At the front of a rack server, on the left as seen from behind, a finger flap must hide the rack screw and, when lifted, release a sprung hook. It turns on a fixed 2.5 mm pin running across the server; measure from the pin's axis and, outboard, from the hook's middle plane. The hook's hub fills 2.35 mm to each side of that plane, and cheeks stand 2.7 mm inboard and 15.6 mm outboard. The screw lies 9 mm outboard and 8.2 mm below the axis. A post, 6 mm outboard and 25.4 mm below, ends 3 mm in front of the axis and stops the closed flap. A ledge 5 mm behind the axis and above it stops the flap at 80 degrees. From 70 degrees a flat on the flap, 5 mm from the axis, must press the hook's horn with up to 11 N. The flap is seen beside painted metal; 100,000 a year are needed.

The flap needs a stiff plate, an accurate pivot and a good face in one small piece, so I cast it in zinc and paint it to match the metal around it. The plate is 3 mm thick, 16 mm wide and 32.4 mm high, enough to cover the screw and reach over the hook. Its back lies 5 mm in front of the axis, where the horn expects it.

The barrel round the pin is cut away for the first 3.6 mm of the width, which leaves 0.25 mm beside the hook's hub. The pin hole is drilled to 2.7 mm, so the flap turns freely and falls shut under its own weight. A lip along the lower edge reaches back 2 mm to meet the post. The top edge runs past the pivot and strikes the ledge when open. The outboard corners are rounded by about 4 mm for the finger, and the sides have 0.6 degrees of draft.

The part in CadQuery (millimetres):

```python
"""Left ear latch. The flap swings up to uncover the rack screw; its last ten degrees lower the hook.

Drawn in its place in the server: x runs to the right as seen from behind, y to the front and z up.
The pin's axis lies at y = 762, z = 30, and the hook's middle plane at x = -223.6, so outboard is -x.
"""

import cadquery as cq

EAR_FRONT = 765
EAR_PIVOT = (762, 30)
HOOK_X = 223.6

inner, outer, back, (y, z) = 222.6, 238.6, EAR_FRONT + 2, EAR_PIVOT
width = outer - inner
draft = 0.6

# Seen from the inner side: local x is Z, local y is Y, and extrusions run outwards to -X
side = cq.Workplane("ZY", origin=(-inner, 0, 0))

# Flap
flap = (
    cq.Sketch()
    .polygon([(3.8, back), (36.2, back), (36.2, back + 3), (3.8, back + 3), (3.8, back)])
    .vertices(">Y")
    .fillet(1)
    .reset()
)
latch = side.placeSketch(flap).extrude(width, taper=draft)

# Lip at the foot of the flap, run into the flap
lip = (
    side.polyline([(3.8, EAR_FRONT), (6, EAR_FRONT), (6, back + 1), (3.8, back + 1)])
    .close()
    .extrude(width, taper=draft)
)

# Barrel and its neck, run into each other and into the flap
barrel = (
    cq.Sketch()
    .polygon([
        (z - 3, y - 3), (z + 3, y - 3), (z + 3, y), (z + 1, y + 3),
        (z - 1, y + 3), (z - 3, y), (z - 3, y - 3),
    ])
    .vertices("<Y")
    .fillet(2)
    .reset()
)
neck = (
    side.polyline([(z - 2, y - 1), (z + 2, y - 1), (z + 2, back + 2), (z - 2, back + 2)])
    .close()
    .extrude(width, taper=draft)
)
latch = latch.union(lip).union(neck).union(side.placeSketch(barrel).extrude(width, taper=draft))

# Room for the hook beside the barrel
latch = latch.cut(
    side.polyline([(z - 4, y - 4), (z + 4, y - 4), (z + 4, back), (z - 4, back)])
    .close()
    .extrude(HOOK_X + 2.6 - inner)
)

# Rounded outer corners of the flap
for edge, way in ((3.8, 1), (36.2, -1)):
    corner = (
        cq.Workplane("XZ", origin=(0, back - 3, 0))
        .moveTo(-(outer - 4), edge - way)
        .lineTo(-(outer - 4), edge)
        .lineTo(-(outer - 3.9), edge)
        .tangentArcPoint((-outer, edge + 3.9 * way), relative=False)
        .lineTo(-outer, edge + 4 * way)
        .lineTo(-(outer + 1), edge + 4 * way)
        .lineTo(-(outer + 1), edge - way)
        .close()
        .extrude(-7)
    )
    latch = latch.cut(corner)

# Pivot hole
latch = latch.cut(side.moveTo(z, y).circle(2.7 / 2).extrude(width))

result = latch
```
